This piece closes the front of a small hydraulic cylinder, guides its 12 mm stainless steel rod and stops the acetal piston at full extension. Measured from the barrel's front face, the barrel offers a seat 25.2 mm across and 3 mm deep, then an M25 × 1.5 thread down to 15.5 mm; the 21.8 mm piston must stop 16 mm in, and oil from a side port must still reach its face there. Outside, a cross piece comes within 18 mm of the barrel's face and pins pass 22 mm from the axis. The oil is at 40 bar, the piston lands with 1,520 N, and the rod slides 73 mm in rain and dirt; 12 are needed a year.

The piece is at once a bearing, a seal carrier and an end stop, so I turn it from phosphor bronze, which runs well on a steel rod.

- **Thread:** when the rod is drawn in, oil pushes on the ring between 25.2 and 12 mm: 386 mm² × 4 = 1.5 kN. The M25 thread takes that over 12 mm.
- **Static seal:** a 22.75 mm relief behind the flange leaves 1.2 mm in the barrel's seat for a 1.5 mm O-ring.
- **Rod:** about 20 mm of plain bore guides it. Then come a groove for a 12 × 2 O-ring and a seat for a wiper at the outer end.
- **Stop:** an 18 mm land stands 1 mm proud, so oil reaches the piston's face round it. The piston sees about 12 MPa.

The 36 mm flange has two 4 mm holes for a hook spanner. The nose ends 14 mm out, 4 mm short of the cross piece.

The part in build123d (millimetres):

```python
"""Gland."""

from math import radians, tan
from build123d import *

EDGE = 0.5
ROD_D = 12
GLAND_THREAD = 25
GLAND_SPIGOT = 16
GLAND_D, GLAND_LENGTH, GLAND_NOSE = 36, 10, (26, 4)
GLAND_STOP = (18, 1)
SPANNER_HOLE = 4
ROD_SEAL, WIPER = (15.3, -7, 2.7), (18, 3.5)  # groove of a 12 x 2 O-ring to ISO 3601, seat of a 12 x 18 wiper
CUT = Mode.SUBTRACT


def corner(sketch, x, y):
    return sketch.vertices().sort_by_distance((x, y, 0))[0]


def section(*corners):
    """Half section of a turned piece, as (diameter, z); a third number chamfers that corner."""
    with BuildSketch() as shape:
        with BuildLine():
            Polyline(*[(c[0] / 2, c[1]) for c in corners], close=True)
        make_face()
        for d, z, size in (c for c in corners if len(c) > 2):
            chamfer(corner(shape, d / 2, z), size)
    return Plane.XZ * shape.sketch


def stud(d, pitch, shoulder, length):
    """A threaded end from its shoulder to its tip, with a relief; a negative length points down."""
    way, core = length / abs(length), d - 1.5 * pitch
    return [(core, shoulder), (core, shoulder + way * 2 * pitch), (d, shoulder + way * 2 * pitch), (d, shoulder + length, 0.7 * pitch)]


def point(d):
    """The height of a drill's point."""
    return d / 2 / tan(radians(70))


def drilled(d, depth):
    with BuildPart() as hole:
        revolve(section((0, 0), (d, 0), (d, -depth), (0, -depth - point(d))), Axis.Z)
    return hole.part


def facing(origin, outward):
    return Plane(origin=origin, z_dir=outward).location


nose, (land, proud), (groove, start, wide) = -GLAND_LENGTH - GLAND_NOSE[1], GLAND_STOP, ROD_SEAL
outside = [(GLAND_NOSE[0], nose, EDGE), (GLAND_NOSE[0], -GLAND_LENGTH), (GLAND_D, -GLAND_LENGTH, 1.5), (GLAND_D, 0, EDGE),
           *stud(GLAND_THREAD, 1.5, 0, GLAND_SPIGOT - proud), (land, GLAND_SPIGOT - proud), (land, GLAND_SPIGOT)]
inside = [(ROD_D, GLAND_SPIGOT, EDGE), (ROD_D, start + wide), (groove, start + wide), (groove, start), (ROD_D, start),
          (ROD_D, nose + WIPER[1]), (WIPER[0], nose + WIPER[1]), (WIPER[0], nose, 0.3)]
with BuildPart() as gland:
    revolve(section(*outside, *inside), Axis.Z)
    with Locations(*[facing((way * GLAND_D / 2, 0, -GLAND_LENGTH / 2), (way, 0, 0)) for way in (1, -1)]):
        add(drilled(SPANNER_HOLE, SPANNER_HOLE), mode=CUT)

result = gland.part
```
